Design the side support for the shelf that carries a hammer mill's tail bearing. There is one on each side of the shaft, 40 a year.

Measure from the shaft's upright mid-plane, and out from the end wall. The shelf's underside is 493 mm above the base plate. It reaches 245 mm out from the wall and at least 376 mm to each side. Two upright ribs under it, 65 mm either side of the middle, carry the weight. The bearing's M24 nuts sit under the shelf at 175 mm to each side, 140 mm out from the wall, and a spanner must reach them from the shelf's free end. Below the base plate a bulkhead gives support as far as 590 mm to each side.

The worst load is a lost hammer: 14 kN that turns with the shaft at 1,785 rpm and shakes the shelf sideways. The shelf should hardly move. Indoors, wood dust.

The ribs take the weight, so this piece is there for the sideways shake. An upright plate would only bend. Leaned outward by 28 degrees, it works in push and pull.

I take flat bar of 20 x 210 mm in S355, sawn with mitred ends so that both lie flat for welding. At the top it begins 303 mm from the middle, well outside the bearing's nuts. Its foot ends at 588 mm, still over the bulkhead.

With 14 kN sideways, each of the two braces carries 14 / (2 x sin 28°) = 15 kN, or 3.5 MPa. Stiffness is what the section buys: over its 558 mm length the shelf moves about 0.02 mm. The 210 mm width also gives a long weld along shelf and base.

CAD program (CadQuery, mm):

```python
"""Tail brace, the one toward -y.

The origin lies at the shelf's underside, on the brace's outer top edge: 326 mm from the shaft's mid-plane
and 105 mm out from the end wall. x points out from the wall, z up.
"""

from math import cos, radians, tan
import cadquery as cq

CHANNEL_H = 254
DECK_Z = 440
MOTOR_H = 368
RISER = 127
SHIM = (100, 120, 2)
SHAFT_Z = DECK_Z + RISER + SHIM[2] + MOTOR_H
SHELF_T = 38
RIB_T = 20
RIB_W = 210
BRACE_ANGLE = 28
BEARING_H = 150
BEARING_SHIM = 2
SHELF_Z = SHAFT_Z - BEARING_H - BEARING_SHIM


def cosd(a):
    return cos(radians(a))


def tand(a):
    return tan(radians(a))


TAIL_BRACE_DROP = SHELF_Z - SHELF_T - CHANNEL_H
drop = TAIL_BRACE_DROP

level, spread = RIB_T / cosd(BRACE_ANGLE), drop * tand(BRACE_ANGLE)
brace = (
    cq.Workplane("YZ")
    .polyline([(0, 0), (level, 0), (level - spread, -drop), (-spread, -drop)])
    .close()
    .extrude(RIB_W / 2, both=True)
)

result = brace
```
